A model tank's hull is a creased card strip, 1.5 mm thick and 125 mm wide, open at both sides. This piece closes the left side for good and keeps the strip in shape under the turret.

- Outside corners of the strip (y, z in mm): (-45, 76), (89, 76), (120, 95.5), (74, 127.5), (-30, 127.5), (-77, 100). The bends are 1.5 mm in radius inside.
- An electronics case stands inside, 4.5 mm from the strip's left edge.
- Its USB type B socket, 12 mm long and 10.9 mm high, is centred at y 15, z 93.75. Plug bodies up to 14 x 14 mm must reach it.
- Pupils will paint the hull.
- 3,000 a year, at very low cost.

One flat outline, 3,000 times a year, suits a cutting die. I use the strip's own material, 1.5 mm card, so both take paint and glue alike.

The outline is the strip's inner face exactly, with no play, so the plate forces the creases to their angles and props the roof. It goes in 2 mm below the strip's edge. That leaves a corner for a bead of hot glue all round, and 1 mm between plate and case.

The window is 26 x 16 mm, centred at y 14, z 94.5. Its lower edge is 7.25 mm below the socket's middle, so a 14 mm plug body just passes. The plug has to enter the window, because the plate would otherwise hold it off the socket.

The part in CadQuery (millimetres):

```python
"""Hull side left, drawn flat: x and y here are the brief's y and z, and z runs outward through the card."""

import cadquery as cq

CARD = 1.5
HULL_FLOOR = 76
HULL_ROOF = 127.5
HULL = [(-45, HULL_FLOOR), (89, HULL_FLOOR), (120, 95.5), (74, HULL_ROOF), (-30, HULL_ROOF), (-77, 100)]
USB_WINDOW = (14, 94.5, 26, 16)  # y, z, length, height


plate = (
    cq.Workplane("XY")
    .polyline(HULL)
    .close()
    .offset2D(-CARD, "intersection")
    .extrude(CARD)
    .edges("|Z")
    .fillet(CARD)
)

y, z, length, height = USB_WINDOW
window = cq.Workplane("XY").moveTo(y, z).rect(length, height).extrude(CARD)

result = plate.cut(window)
```
